- Upper half of a folding drone's left front arm; it holds the motor and swings 119.5° on an upright pin.
- Datum: pin axis, and the motor's seat as height 0 (mm).
- Pin: 4 diameter, with a retaining clip bearing at +14.7. It rises from a fixed boss, which ends at +4.8, is 9.25 diameter there and widens downward by 0.5° a side; the boss guides the arm from below.
- Round the pin: a detent cam, 9 diameter, from +4.9 to +7.5, then a spring, 8.4 diameter, up to +13.3, pushing 54 N. The cam's two opposite keys are 2 wide, reach 5.6 from the axis and lie 59.75° anticlockwise of the arm, seen from above.
- Motor: 128 out, base 24 diameter, three M2 screws on a 15 circle, the first pointing outward. Its shaft clip needs a 7 hole, and its leads leave 8.2 nearer the pin.
- A cover closes the arm from below, along a line at +0.7 by the pin that falls 0.06 per mm. It takes three 1.7 screws.
- Three 1.2 wires, a pair of 0.4 and a 0.8 coaxial lead run inside.
- Thrust 6.6 N up, torque 0.11 N·m.
- 2,000 a year.

The arm must be light and stiff and hold the detent's keys, so it is PA6-GF30, injection moulded. It is a channel open below: one core forms the wire room, the cam's bore and the screw bosses.

The beam is 13.6 mm wide at the knuckle and 11.6 mm near the motor, with 1.2 mm walls. At the first cover screw, 24 mm out, thrust gives 6.6 x 104 = 690 N·mm. The open channel there has a modulus of about 124 mm³, so it sees about 6 MPa before the cover helps.

The knuckle is 14.6 mm across. Its bore, with two keyways, is drafted by 0.7° and opens downward, so spring and cam go in from below. A 1.4 mm roof takes the spring's thrust, and the clip bears on top of it.

The pod has a flat seat with holes for the screws, shaft clip and leads. The cover's bosses join the wall beside them, so they do not stand free.

CAD program (build123d, mm):

```python
"""Front arm left."""

import functools
import math
from build123d import *

PILOT = 1.35
BOSS = 3.8
FRONT_L = 128
FRONT_SWEEP = 29.5
FRONT_FOLD = 119.5
FRONT_ROWS = [(0, 6.8, 2.4, -14.5), (14, 6.8, 2.6, -15.3), (34, 6.6, 2.4, -16.5), (60, 6.3, -0.3, -18.1), (102, 5.8, -5.2, -20.6),
              (114, 5.8, -12.2, -21.3), (121, 5.8, -12.6, -21.6)]
FRONT_SEAM, DROOP = -11.3, 0.06  # the seam's height at the hinge, and its fall along the arm
FRONT_POD, POD_R = (-12, -22), 12.8
KNUCKLE_R, KNUCKLE_LOW, KNUCKLE_TOP = 7.3, -9.5, 2.7
ARM_LUG, ARM_LUG_AT = (7, 3.6, 0.8), {"front": (60, -0.3), "rear": (50, 4.4)}      # the small lug on each arm's back
POD_SCREW, POD_TURN, ARM_WALL = 9.4, 68, 1.2
FRONT_ARM_SCREW = (24, -3)
CAM_KEY = (2, 5.6)
CAM_ROOM = 9.3
PIN_D = 4
KNUCKLE_ROOF = 1.3
BELL_D = 24
MOTOR_PCD = 15
LEAD_AT = 8.2
CUT = Mode.SUBTRACT


def polar(r, angle):
    return r * math.cos(math.radians(angle)), r * math.sin(math.radians(angle))


def whole(half):
    """A plan from its half at +x."""
    return [*half, *[(-x, y, r) for x, y, r in reversed(half)]]


def oblong(w, y0, y1, r=0.0):
    return whole([(w / 2, y0, r), (w / 2, y1, r)])


def outline(plan, plane=Plane.XY, inset=0.0, least=0.4):
    """The closed line through a plan's corners (anticlockwise), rounded by their radii and drawn in by inset; no radius falls under least."""
    corners, ends = [Vector(x, y) for x, y, _ in plan], []
    for k, (p, (_, _, r)) in enumerate(zip(corners, plan)):
        a, b = (p - corners[k - 1]).normalized(), (corners[(k + 1) % len(plan)] - p).normalized()
        turn = math.atan2(a.cross(b).Z, a.dot(b))
        inward = Vector(-a.Y - b.Y, a.X + b.X).normalized()
        p, way = p + inward * (inset / math.cos(turn / 2)), math.copysign(1, turn)
        r = max(r - way * inset, least) if r else 0
        run = r * abs(math.tan(turn / 2))
        ends.append([plane.from_local_coords(q) for q in (p - a * run, p + inward * (way * r * (1 / math.cos(turn / 2) - 1)), p + b * run)])
    edges = []
    for k, (first, middle, last) in enumerate(ends):
        if plan[k][2]:
            edges.append(Edge.make_three_point_arc(first, middle, last))
        edges.append(Edge.make_line(last, ends[(k + 1) % len(plan)][0]))
    return Wire(edges)


def tub(plan, *levels, at=Plane.XY, least=0.4):
    """A drafted solid of that plan, through levels of (height, inset)."""
    return Solid.make_loft([outline(plan, at.offset(z), inset, least) for z, inset in levels], ruled=True)


def prism(plan, z0, z1, at=Plane.XY):
    return Solid.extrude(Face(outline([(*p, 0)[:3] for p in plan], at.offset(z0))), at.z_dir * (z1 - z0))


def rib(w, y0, y1, root, tip, r=0.0, draft=1.0, at=Plane.XY):
    """A rib or a pocket's steel, of that size at its tip and wider at its root."""
    return tub(oblong(w, y0, y1, r), (root, -abs(tip - root) * math.tan(math.radians(draft))), (tip, 0), at=at)


def peg(spot, root, tip, d, draft=1.0, at=Plane.XY):
    """A boss or a cored hole, of diameter d at its tip and wider at its root."""
    base = Plane(at.from_local_coords((*spot, root)), x_dir=at.x_dir, z_dir=at.z_dir * (tip - root))
    if not draft:
        return Solid.make_cylinder(d / 2, abs(tip - root), base)
    return Solid.make_cone(d / 2 + abs(tip - root) * math.tan(math.radians(draft)), d / 2, abs(tip - root), base)


def pin(spot, z0, z1, d, at=Plane.XY):
    return peg(spot, z0, z1, d, 0, at)


def turned(*profile, at=Plane.XY):
    """A solid of revolution through (radius, height)."""
    return Solid.revolve(Face(Wire.make_polygon([at.from_local_coords((r, 0, z)) for r, z in profile])), 360, Axis(at.origin, at.z_dir))


def even(rows, count):
    """Rows at even steps, on curves that pass through the given ones without overshooting."""
    steps = [b[0] - a[0] for a, b in zip(rows, rows[1:])]
    rates = [[(v - u) / h for u, v in zip(a, b)] for a, b, h in zip(rows, rows[1:], steps)]
    slopes = [rates[0], *([2 * p * q / (p + q) if p * q > 0 else 0 for p, q in zip(a, b)] for a, b in zip(rates, rates[1:])), rates[-1]]
    out = []
    for i in range(count):
        x = rows[0][0] + i * sum(steps) / (count - 1)
        k = min(sum(r[0] <= x for r in rows), len(steps)) - 1
        t, h = (x - rows[k][0]) / steps[k], steps[k]
        out.append([(1 + 2 * t) * (1 - t) ** 2 * a + t * (1 - t) ** 2 * h * p + t * t * (3 - 2 * t) * b + t * t * (t - 1) * h * q
                    for a, b, p, q in zip(rows[k], rows[k + 1], slopes[k], slopes[k + 1])])
    return out


def along(azimuth, origin=(0, 0, 0)):
    """An upright plane that faces that way; its y is up."""
    return Plane(origin, x_dir=(*polar(1, azimuth + 90), 0), z_dir=(*polar(1, azimuth), 0))


AHEAD = along(-90)


def beam(rows, seam, side, wall=0.0):
    """An arm's upper (side 1) or lower half, running on past its seam; with wall, the room in it."""
    sections = []
    for x, half, top, bottom in even(rows, 15):
        z, past = seam - DROOP * x, 1 + wall
        high = ((top - z) if side > 0 else (z - bottom)) - wall
        r = min(3.6 - wall, 0.75 * (high + 0.6))
        foot, crest = half - wall + 0.05 * past, half - wall - 0.05 * high
        plan = [(foot, -past, 0), (crest, high, r), (-crest, high, r), (-foot, -past, 0)]
        sections.append(outline(plan, Plane((x, 0, z), x_dir=(0, side, 0), z_dir=(1, 0, 0))))
    return Solid.make_loft(sections)


def pod(length, seam, ends, side, wall=0.0):
    """The motor pod's upper or lower half, likewise."""
    z, r = seam - DROOP * length, POD_R - wall
    end = ends[side < 0] - side * wall * (1.25 if side > 0 else 1)
    edge = 0.5 if side > 0 else 1.2
    past = z - side * (2 + wall)
    return turned((0, past), (r + 0.07, past), (r - 0.03 * abs(end - z), end - side * edge), (r - edge - 0.2, end), (0, end), at=Plane((length, 0, 0)))


def below(line):
    """All that lies under a line of (x, z)."""
    return prism([(line[0][0], -60), (line[-1][0], -60), *reversed(line)], -90, 90, AHEAD)


FRONT_RIM = [(-40, KNUCKLE_LOW), (8.6, KNUCKLE_LOW), (12, FRONT_SEAM - DROOP * 12), (180, FRONT_SEAM - DROOP * 180)]
MOTOR_SCREWS = [polar(MOTOR_PCD / 2, a) for a in (0, 120, 240)]
KEY_WAY = FRONT_SWEEP + (180 - FRONT_FOLD) / 2      # the cam's keys, from the arm's line


def arm_screws(length, first):
    """Where an arm's cover is screwed on."""
    x, y = polar(POD_SCREW, POD_TURN)
    return [first, (length + x, y), (length + x, -y)]


def screw_seat(seam, spot):
    """The height at which the head of a cover's screw bears."""
    return round(seam - DROOP * spot[0] - ARM_WALL, 1)


def wall_bosses(length, first, seam, side, d, rooms):
    """Screw bosses that are joined to the wall beside them, and run on past the seam."""
    bosses = []
    for p, turn, room in zip(arm_screws(length, first), (180, POD_TURN - 90, -POD_TURN - 90), (rooms[0], rooms[1], rooms[1])):
        z = seam - DROOP * p[0]
        bosses.append(Pos(*p, 0) * Rot(0, 0, turn) * rib(d, -d / 2, 8, z + side * 16, z - side * 0.8, d / 2 - 0.3) & room)
    return bosses


def motor_deck(length, top):
    holes = [pin((length + x, y), top - 2, top + 1, 2.2) for x, y in MOTOR_SCREWS]
    return [*holes, pin((length, 0), top - 2, top + 1, 7), pin((length - LEAD_AT, 0), top - 2, top + 1, 4.4)]


def arm_lug(end):
    (length, w, high), (x, top) = ARM_LUG, ARM_LUG_AT[end]
    return tub(oblong(length, -w / 2, w / 2, 1.2), (top - 0.8, 0), (top + high, 0.6), at=Plane((x, 0, 0)))


def cam_room(root, tip, at):
    """The bore for cam and spring, with two keyways."""
    return [peg((0, 0), root, tip, CAM_ROOM - 0.15, 0.7, at), rib(2 * CAM_KEY[1] + 0.2, -CAM_KEY[0] / 2 - 0.02, CAM_KEY[0] / 2 + 0.02, root, tip, draft=0.6, at=at)]


def front_room(wall=ARM_WALL):
    rows = [(x, half, top - 0.4 * (x > 100), bottom) for x, half, top, bottom in FRONT_ROWS]
    return [beam(rows, FRONT_SEAM, 1, wall) - peg((0, 0), 6, -16, 2 * (KNUCKLE_R - 0.9 + wall)), pod(FRONT_L, FRONT_SEAM, FRONT_POD, 1, wall)]


def pilots(length, first, seam):
    return [peg(p, screw_seat(seam, p), screw_seat(seam, p) + 5.7, PILOT - 0.1, 0.5) for p in arm_screws(length, first)]


@functools.cache
def make_front_arm_left():
    """Knuckle, beam and motor pod, open below. The origin is on the pin's axis, 12 above the motor's seat; x runs out along the arm."""
    with BuildPart() as part:
        add(beam(FRONT_ROWS, FRONT_SEAM, 1))
        add([pod(FRONT_L, FRONT_SEAM, FRONT_POD, 1), arm_lug("front")])
        add(turned((0, KNUCKLE_LOW - 1), (KNUCKLE_R, KNUCKLE_LOW - 1), (KNUCKLE_R - 0.3, KNUCKLE_TOP - 0.5), (KNUCKLE_R - 0.8, KNUCKLE_TOP), (0, KNUCKLE_TOP)))
        add(pin((FRONT_L, 0), FRONT_POD[0], 5, BELL_D + 1.6), mode=CUT)
        add(front_room(), mode=CUT)
        add(wall_bosses(FRONT_L, FRONT_ARM_SCREW, FRONT_SEAM, 1, BOSS, front_room(0.8)))
        add(below(FRONT_RIM), mode=CUT)
        add(pilots(FRONT_L, FRONT_ARM_SCREW, FRONT_SEAM) + motor_deck(FRONT_L, FRONT_POD[0]), mode=CUT)
        add(cam_room(KNUCKLE_LOW - 1, KNUCKLE_ROOF, Plane.XY.rotated((0, 0, KEY_WAY))), mode=CUT)
        add(pin((0, 0), 0, 4, PIN_D + 0.15), mode=CUT)
    return part.part


result = make_front_arm_left()
```
